Behind the rotating brush of a robot vacuum, fine dust escapes under the brush guard. A lip is wanted that wipes the floor there and keeps the dust in front of the suction mouth.

- It attaches to a flat ABS strip under the guard: 7.3 mm deep from front to rear, at least 160 mm long, 3.6 mm above the floor. Two slots open through the strip, centred 62 mm to either side of the middle. Each is 9 mm long and reaches from 4.1 to 6 mm behind the strip's front edge.
- The brush sweeps a width of 146 mm.
- The robot drives forwards over door thresholds and carpet edges, which meet the lip from the front. It must give way and return.
- Floors may be damp.
- It must add little drag and not lift the guard.
- 100,000 a year.

The section is the same along the whole width, so an extruded rubber profile cut to length does the job without a mould. At 150 mm it overlaps the 146 mm sweep by 2 mm at each end. EPDM stays elastic and tolerates damp floors.

A foot 6.7 mm deep and 1 mm thick is glued to the strip and leaves a little of its depth free. It covers the two slots, which take no glue. From its front edge a blade runs down and back until its tip is 4.1 mm below the strip, 0.5 mm lower than the floor. A blade that just touched the floor, 3.6 mm below, would leave nothing for tolerance: extruded rubber of this height varies by 0.25 to 0.4 mm either way, and a lip on the short side would stand clear of the floor and let fine dust through. With the extra 0.5 mm a short one still touches. The EPDM is a soft one, 50 Shore A: bent up by those 0.5 mm, the blade then presses on the floor with only about 0.5 N over its whole length, so the drag stays small and the guard stays down. At 70 Shore A it would press about twice as hard.

The blade is raked about 53 degrees from upright. An edge coming from the front therefore folds it further back and up; an upright blade would catch. It thins from about 0.9 mm at the root to 0.7 mm at the tip, so that it bends easily there.

CAD program (CadQuery, mm):

```python
"""Guard lip. Wipes the floor behind the brush; raked back, so that it rides over an edge.
x across the robot, y forward, z up. The origin is on the strip's face, at the middle of the lip's front edge; the floor is at z = -3.6."""

import cadquery as cq

LIP_HALF = 75
LIP_SECTION = ((0, 0), (-6.7, 0), (-6.7, -1), (-2.8, -1), (-6.6, -4.1), (-5.4, -4.1))  # the floor bends the tip up by 0.5, so that a short one still touches

result = cq.Workplane("YZ").polyline(LIP_SECTION).close().extrude(LIP_HALF, both=True)
```
